In a robotic mower the cutting deck rests on a vertical 8 mm stainless stem and must be free to rise 20 mm when it meets a hump. We need the piece between them. Take the top of the deck's 3 mm plate as zero: the plate has a fork 13 mm wide, open at one end, and slides up to 11 mm along it as the deck swings. A retaining clip of 14 mm outside diameter on the stem has its upper face at -5.5, and a fixed washer above has its underside at 36. A light spring, 13.5 mm outside and 0.8 mm wire, sits between this piece and the washer. The deck puts 24 N on it, with vibration, dust and wet clippings, and nobody will oil it. The yearly need is 20,000.

It slides on steel in one direction and on the deck in another, dry and dirty, so it is moulded in acetal.

The shape is a spool. Its 12.5 mm neck runs in the 13 mm fork, between two flanges 3.3 mm apart that take the 3 mm plate with 0.3 mm of play. The upper flange is 24 mm across and carries the spring; the lower is 18 mm and rests on the clip at -5.5.

Above the flange a sleeve goes on to 16. It meets the washer at 36 after exactly 20 mm, so the piece is its own upper stop. It also guides the spring from inside and gives 21.5 mm of length on the stem, which keeps it from tipping and jamming.

The bore is 8.24 mm at its waist and opens by 0.2 mm toward both ends, so it can tilt slightly, and core pins from both ends pull out. Two side cores form the neck.

The part in build123d (millimetres):

```python
"""Deck bobbin. Sits in the deck's fork and slides on the spindle's stem, so that the deck can float."""

from build123d import *

WALL = 3
DECK_PLATE = -24
STEM_D = 8
SPINDLE_SHOULDER = 14
WASHER_T = 2
FLOAT = 20
BOBBIN_D = 12.5
BOBBIN_FLANGE = 2.2
BOBBIN_WAIST = 5


def turned(profile, mode=Mode.ADD):
    """Revolves a profile of (r, z) about Z."""
    revolve(Face(Wire.make_polygon([(r, 0, z) for r, z in profile])), Axis.Z, mode=mode)


r, bore, foot, top = BOBBIN_D / 2, STEM_D / 2 + 0.12, -WALL - 0.3, SPINDLE_SHOULDER - WASHER_T - FLOAT - DECK_PLATE
with BuildPart() as bobbin:
    turned([(bore + 0.1, foot - BOBBIN_FLANGE), (9, foot - BOBBIN_FLANGE), (9, foot), (r, foot), (r, 0), (12, 0), (12, BOBBIN_FLANGE), (r - 0.5, BOBBIN_FLANGE), (r - 0.7, top),
            (bore + 0.1, top), (bore, BOBBIN_WAIST)])

result = bobbin.part
```
